The fore deck lies on a submarine's 100 mm hull, carries the sail, and is half of the strap that holds the hull together. The pull is 63 N; a lift by the sail adds 90 N.

From its forward end, heights from the hull's axis:

- Bow: M4 threads at x = ±11, y = 10, tops at 47.5.
- Vent screw, y = 65, head 8 mm, on a pad at height 50.5, worked from above with the deck on. Relief valve, y = 86, 64 high.
- Collar on the hull, y = 121 to 154: 108 across, with a block 34.6 wide to height 58, and a lug to 69 from y = 138, x = −17.3 to 9.8. M4 cross thread at y = 146, height 63.5, from starboard.
- Sail: M4 threads at y = 168 and 258, a 4.4 mm peg hole 8 aft of each.
- M5 tie rod from astern, its end at y = 344, height 66, in a lock nut 8 across flats.
- Tether sleeve, 10 mm, at x = 28, y = 27.

It floods, and must hold no air. One piece.

A long open channel suits all these jobs: it bridges valve and collar, floods freely and pulls well along its length. I sinter it in PA12, since 358 mm is long for a filament printer and nylon is tough.

It is 41 mm wide, which clears the tether's sleeve by 2.5 mm, with 3 mm walls and its top 75 above the axis. Its smallest section, on the ramp just behind the screws, is about 180 mm², so 63 N is under 0.5 MPa if spread evenly, and under 3 MPa with the bending from a rod 10 mm above the section's middle. The lift is worse: 90 N at the sail's after screw, 112 mm behind the cross screw, bends the deck there with 10 N m, or about 13 MPa. Sintered PA12 breaks at about 45 MPa, so it bears both. A 51 mm ramp leads up from the low forward end, where two screws hold it down.

The end wall is 5 mm thick, with a 6 mm hole for the rod. Behind it two cheeks, 8.4 mm apart, keep the lock nut from turning. A 9 mm well guides a driver to the vent screw.

The cross screw enters from starboard, and its tip stands in a pad on the port wall, so it is held at both ends. Pegs 4 mm in diameter locate the sail. Air leaves through 4 mm holes high along the starboard edge, on the ramp and the flat, and two low holes let water in.

The model, in CadQuery:

```python
"""Fore deck."""

import cadquery as cq

HULL_R = 50
TUBE_Y = 301
PUSH_FIT = 0.2
LEAD_IN = 0.5
COLLAR_R = 54
COLLAR_KEY_Z = 58
COLLAR_LAP = 25
FORE_COLLAR = 33
FORE_COLLAR_Y = TUBE_Y + COLLAR_LAP
LUG = 16
LUG_X = 10
CROSS_SCREW_Z = 63.5
DECK_WIDTH, DECK_Z, DECK_WALL, DECK_END_WALL = 41, 75, 3, 5
FORE_DECK_Y, FORE_DECK, FORE_RAMP, FORE_TOE_Z, FORE_SCREW_Y = 172, 358, 51, 51.5, 182
DECK_SCREW_X, DECK_SEAT_Z, DECK_SEAT_D = 11, 57.5, 9.5
AIR_HOLE_D, AIR_HOLES = 4, 7
ROD_D = 5
ROD_Z = 66
ROD_PLAY = 0.5
SAIL_Y = 300
SAIL_SCREWS, SAIL_PEG_D, SAIL_PEG, SAIL_PEG_AFT = (40, 130), 4, 3, 8
VENT_Y, VENT_WELL_D = 237, 9  # a well in the fore deck, down to the vent screw
PAD_Z = 50.5


def deck(length, ramp, toe_z, screw_y, collar_y, collar_length, starboard):
    """A free-flooding channel on the hull, from its low toe at y = 0 to the end wall that takes the tie rod."""
    base, ceiling, hollow = HULL_R - 10, DECK_Z - DECK_WALL, screw_y + 8
    hollow_z = toe_z + (DECK_Z - toe_z) * hollow / ramp - DECK_WALL
    body = (
        cq.Workplane("YZ")
        .polyline([(0, base), (length, base), (length, DECK_Z), (ramp, DECK_Z), (0, toe_z)])
        .close()
        .extrude(DECK_WIDTH / 2, both=True)
        .edges()
        .filter(lambda e: abs(e.Center().x) > 1 and e.BoundingBox().zmin > base + 1)
        .chamfer(LEAD_IN)
    )
    channel = (
        cq.Workplane("YZ")
        .polyline([
            (hollow, base),
            (length - DECK_END_WALL, base),
            (length - DECK_END_WALL, ceiling),
            (ramp, ceiling),
            (hollow, hollow_z),
        ])
        .close()
        .extrude(DECK_WIDTH / 2 - DECK_WALL, both=True)
    )
    body = body.cut(channel)

    seats = cq.Workplane("XY", origin=(0, screw_y, DECK_SEAT_Z)).pushPoints([(DECK_SCREW_X, 0), (-DECK_SCREW_X, 0)])
    body = (
        body.union(seats.circle(DECK_SEAT_D / 2).extrude(-7))
        .cut(seats.circle(DECK_SEAT_D / 2).extrude(5))
        .cut(seats.circle(4.5 / 2).extrude(-15))
    )

    hull = cq.Workplane("XZ").circle(HULL_R).extrude(-length)
    collar = (
        cq.Workplane("XZ", origin=(0, collar_y + PUSH_FIT, 0))
        .circle(COLLAR_R + PUSH_FIT)
        .extrude(collar_length + 2 * PUSH_FIT)
    )
    body = body.cut(hull).cut(collar)

    # The cross screw passes the starboard wall, and its tip stands in a pad on the port wall
    pin, pad = (0, collar_y - LUG / 2, CROSS_SCREW_Z), DECK_WIDTH / 2 - DECK_WALL - LUG_X
    body = (
        body.union(
            cq.Workplane("XY", origin=(-starboard * (LUG_X + pad / 2), pin[1], COLLAR_KEY_Z + PUSH_FIT))
            .box(pad, LUG - 4, ceiling - COLLAR_KEY_Z - PUSH_FIT, centered=(True, True, False))
        )
        .cut(cq.Workplane("YZ", origin=pin).circle(4.3 / 2).extrude(starboard * DECK_WIDTH))
        .cut(cq.Workplane("YZ", origin=pin).circle(4.3 / 2).extrude(-starboard * (LUG_X + pad - 1)))
    )
    body = body.cut(
        cq.Workplane("XZ", origin=(0, length, ROD_Z)).circle(ROD_D / 2 + ROD_PLAY).extrude(DECK_END_WALL)
    )

    # Air holes all along the starboard edge of the ceiling, so that no bubble stays at any pitch, and two flood holes
    last = length - DECK_END_WALL - AIR_HOLE_D
    on_ramp = [(hollow + share * (ramp - hollow), hollow_z + share * (ceiling - hollow_z) - 0.3) for share in (0.1, 0.5)]
    on_flat = [(ramp + n * (last - ramp) / (AIR_HOLES - 1), ceiling) for n in range(AIR_HOLES)]
    flood = [(y, HULL_R + AIR_HOLE_D) for y in (ramp - LUG, last)]
    holes = (
        cq.Workplane("YZ", origin=(starboard * (DECK_WIDTH / 2 - DECK_WALL), 0, 0))
        .pushPoints([(y, z - AIR_HOLE_D / 2 - 0.1) for y, z in on_ramp + on_flat + flood])
        .circle(AIR_HOLE_D / 2)
        .extrude(starboard * DECK_WALL)
    )
    return body.cut(holes)


part = deck(FORE_DECK, FORE_RAMP, FORE_TOE_Z, FORE_SCREW_Y - FORE_DECK_Y, FORE_COLLAR_Y - FORE_DECK_Y, FORE_COLLAR, -1)

# Two cheeks keep the tie rod's lock nut from turning
part = part.union(
    cq.Workplane("XY", origin=(0, FORE_DECK - DECK_END_WALL - 7 / 2, DECK_Z - DECK_WALL - 10))
    .rarray(8 + 2 * PUSH_FIT + DECK_WALL, 1, 2, 1)
    .box(DECK_WALL, 7, 10, centered=(True, True, False))
)

# The well leads a driver to the vent screw while the decks still hold the hull shut
well = (0, VENT_Y - FORE_DECK_Y, DECK_Z)
part = (
    part.union(cq.Workplane("XY", origin=well).circle(VENT_WELL_D / 2 + 2).extrude(-(DECK_Z - PAD_Z - 2)))
    .copyWorkplane(cq.Workplane("XY", origin=well))
    .cskHole(VENT_WELL_D, VENT_WELL_D + 0.6, 90, depth=DECK_Z - PAD_Z)
)

sail = cq.Workplane("XY", origin=(0, SAIL_Y - FORE_DECK_Y, DECK_Z))
part = (
    part.cut(sail.pushPoints([(0, y) for y in SAIL_SCREWS]).circle(4.5 / 2).extrude(-DECK_WALL))
    .union(sail.pushPoints([(0, y + SAIL_PEG_AFT) for y in SAIL_SCREWS]).circle(SAIL_PEG_D / 2).extrude(SAIL_PEG))
    .faces(">Z")
    .edges()
    .chamfer(LEAD_IN)
)

result = part
```
